On a toy robot dog the left ear hangs free and flops 30° each way as the dog tips; this piece closes the ear's inner side and carries its pivot. Measure from the pivot axis in the plane where it meets the ear's hollow outer shell (62 × 37 mm), x up, z outward: the head offers a 6.25 mm bearing from z −6.2 to −2.4, open into a notch of 110° that is 8.1 mm deep and, with the ear at rest, centred 6° below straight forward, while the shell has two 2.5 mm sockets on the ear's midline at x 6.5 and −20. A 2.3 mm screw with a 9 mm washer comes from inside the head, through the pivot and into the shell, and takes any outward pull; 200,000 left ears are made a year.

The ear must swing by its own weight, so the pivot is loose and simple: a peg of 5.9 mm at its end, in the 6.25 mm bearing. It ends at z −6.5, which is 0.3 mm past the bearing. The screw therefore clamps the washer on the peg and not on the head.

The stop is part of the same moulding. A sector of 50° and 8 mm radius stands beside the peg in the 110° notch, which leaves 60° of swing, 30° each way. It is centred 6° below forward, so the ear hangs midway between its stops.

The plate itself is a shallow dome, 2 mm deep, with the ear's outline. Two 2.4 mm dowels place it in the shell for cementing, which ABS does well. It is injection-moulded, with peg and sector along the draw and tapered a little. A clearance hole through the peg lets the screw pull on the shell, so the cement doesn't carry the ear.

The part in CadQuery (millimetres):

```python
"""Left ear plate. The origin lies on the pivot axis, in the plane where it meets the shell; x runs up, y to the rear.

It is drawn as a right-hand piece with z outward, then mirrored: in the result z points inward, to the head.
"""

import math
import cadquery as cq

CORE_DRAFT = 0.55
PASS_D = 2.5
BODY_PITCH = 6
EAR = ((-47.5, -8, 7, 2.5), (-36, -11.5, 12.5, 4.5), (-20, -16, 15.5, 6.5), (-3, -21, 19, 7.5), (9, -16, 17.5, 6.5), (14.3, -8, 5, 3))
EAR_PLATE_T = 2
EAR_PEG_D = 6
EAR_SEAT = (-6.2, -2.4)
EAR_DOWELS, DOWEL_D = ((6.5, 0), (-20, 0)), 2.4
EAR_STOP_R = 8
EAR_STOP_ANGLE = 50


def polar(radius, degrees):
    return radius * math.cos(math.radians(degrees)), radius * math.sin(math.radians(degrees))


def spline_row(rows, t):
    """The row at t on the smooth curve (a cubic B-spline) that has these rows as its cage."""
    knots, k = [0, 0, 0, *range(len(rows) - 2), *[len(rows) - 3] * 3], min(int(t), len(rows) - 4)
    near = list(rows[k:k + 4])
    for level in (1, 2, 3):
        for j in range(3, level - 1, -1):
            share = (t - knots[j + k]) / (knots[j + k + 4 - level] - knots[j + k])
            near[j] = [a + share * (b - a) for a, b in zip(near[j - 1], near[j])]
    return near[3]


def evenly(rows, strides, count):
    """So many rows at even steps along the given ones."""
    run = [0]
    for stride in strides:
        run.append(run[-1] + stride)
    spots, i = [], 0
    for k in range(count):
        s = run[-1] * k / count
        while run[i + 1] <= s:
            i += 1
        spots.append([a + (b - a) * (s - run[i]) / strides[i] for a, b in zip(rows[i], rows[i + 1])])
    return spots


def loop(points):
    edge = cq.Edge.makeSpline([cq.Vector(*p) for p in points], periodic=True, parameters=list(range(len(points) + 1)))
    return cq.Wire.assembleEdges([edge])


def section(count, x, y0, y1, z0, mid, z1, low, high):
    """A rounded outline across X, widest at mid; low and high say how full it is (2: an ellipse)."""
    fine = []
    for degree in range(361):
        across, up = math.sin(math.radians(degree)), -math.cos(math.radians(degree))
        power, depth = (high, z1 - mid) if up > 0 else (low, mid - z0)
        r = (abs(across) ** power + abs(up) ** power) ** (-1 / power)
        fine.append((x, (y0 + y1) / 2 + (y1 - y0) / 2 * r * across, mid + depth * r * up))
    return loop(evenly(fine, [math.dist(a, b) for a, b in zip(fine, fine[1:])], count))


def body(rows, count=28):
    """A smooth solid along X, domed at both ends, in a cage of rows (x, y0, y1, z0, mid, z1, low, high)."""
    tips = [[r[0], *[(r[1] + r[2]) / 2] * 2, *[r[4]] * 3, *r[6:]] for r in (rows[0], rows[-1])]
    cage = [tips[0], *rows, tips[1]]
    start, end = 0.02, len(cage) - 3 - 0.02
    fine = [spline_row(cage, start + (end - start) * k / 1000) for k in range(1001)]
    strides = [math.hypot(b[0] - a[0], max(abs(b[i] - a[i]) for i in (1, 2, 3, 5))) for a, b in zip(fine, fine[1:])]
    steps = 4 * len(cage)
    return cq.Solid.makeLoft([section(count, *row) for row in [*evenly(fine, strides, steps), fine[-1]]])


def pin(z, way, d, length, draft):
    """A round feature on the pivot axis, d across at its start, that widens by the draft on its way."""
    end_r = d / 2 + length * math.tan(math.radians(draft))
    return cq.Workplane(obj=cq.Solid.makeCone(d / 2, end_r, length, cq.Vector(0, 0, z), cq.Vector(0, 0, way)))


peg_end = EAR_SEAT[0] - 0.3
plate = cq.Workplane(
    obj=body([(x, y0, y1, -EAR_PLATE_T, 0, EAR_PLATE_T, 3.5, 3.5) for x, y0, y1, _ in EAR], count=48)
).intersect(cq.Workplane("XY").box(400, 400, 20).translate((0, 0, -10)))

peg = pin(peg_end, 1, EAR_PEG_D - 0.1, -peg_end - 1, CORE_DRAFT)
dowels = cq.Workplane("XY", origin=(0, 0, 2.5)).pushPoints(EAR_DOWELS).circle(DOWEL_D / 2).extrude(-3)

# The sector that meets the flanks of the head's notch
flanks = [polar(EAR_STOP_R, turn * EAR_STOP_ANGLE / 2 - 90 - BODY_PITCH) for turn in (-1, 0, 1)]
stop = (
    cq.Workplane("XY", origin=(0, 0, -1))
    .moveTo(*flanks[0])
    .threePointArc(flanks[1], flanks[2])
    .lineTo(0, 0)
    .close()
    .extrude(EAR_SEAT[0] + 1.3, taper=CORE_DRAFT)
)

result = (
    plate.union(peg)
    .union(dowels)
    .union(stop)
    .cut(pin(0.01, -1, PASS_D, 8, CORE_DRAFT))
    .mirror("XY")
)
```
